Design the shelf that carries the flight controller and the satellite antenna inside a spraying drone's canopy. It stands on four M3 pillars in a 60 mm square, 15 mm above the power board. Take the square's centre as datum. The controller, 56 x 40 mm and 55 g, is taped down there, with its row of ports facing the rear; most of their leads must go down to the deck below. The antenna's mast has a 24 mm foot, taped down 60 mm behind the centre, and weighs 40 g. The canopy leaves room for 90 mm of width, from 45 mm ahead of the centre to 85 mm behind it. The bay is dry but shakes with the rotors. 300 a year.

Two taped units of under 100 g together need a flat, stiff plate that doesn't conduct over a live power board. A 2 mm phenolic laminate gives that. Routing needs no tool, which suits 300 a year.

The plate is 72 mm wide and 110 mm long. Its front part surrounds the pillars, with 3.4 mm holes 6 mm in from the side edges. Behind them it narrows to 28 mm, just enough for the mast's 24 mm foot, with 2 mm left at the rear edge.

A slot of 50 x 12 mm lies 39 mm behind the centre, between the controller's ports and the foot. The leads drop straight through it instead of going round the edge. It leaves a 3 mm land before the foot. All outer corners have a 6 mm radius.

CAD program (CadQuery, mm):

```python
"""Shelf."""

import cadquery as cq

M3_CLEAR = 3.4
PLATE_T = 2
STACK_XY = 30
SHELF_OUTLINE, SHELF_SLOT, SHELF_SLOT_Y = [(36, -36), (36, 46), (14, 74)], (50, 12), 39  # one half


def mirrored(half):
    """An outline from its +x half."""
    return [*half, *((-x, y) for x, y in reversed(half))]


CORNERS = [(1, 1), (-1, 1), (-1, -1), (1, -1)]
STACK_SCREWS = [(i * STACK_XY, j * STACK_XY) for i, j in CORNERS]

shelf = (
    cq.Workplane("XY")
    .polyline(mirrored(SHELF_OUTLINE))
    .close()
    .extrude(PLATE_T)
    .edges("|Z")
    .fillet(6)
    .faces(">Z")
    .workplane(origin=(0, 0, 0))
    .pushPoints([(0, SHELF_SLOT_Y)])
    .slot2D(*SHELF_SLOT)
    .cutThruAll()
    .faces(">Z")
    .workplane(origin=(0, 0, 0))
    .pushPoints(STACK_SCREWS)
    .hole(M3_CLEAR)
)

result = shelf
```
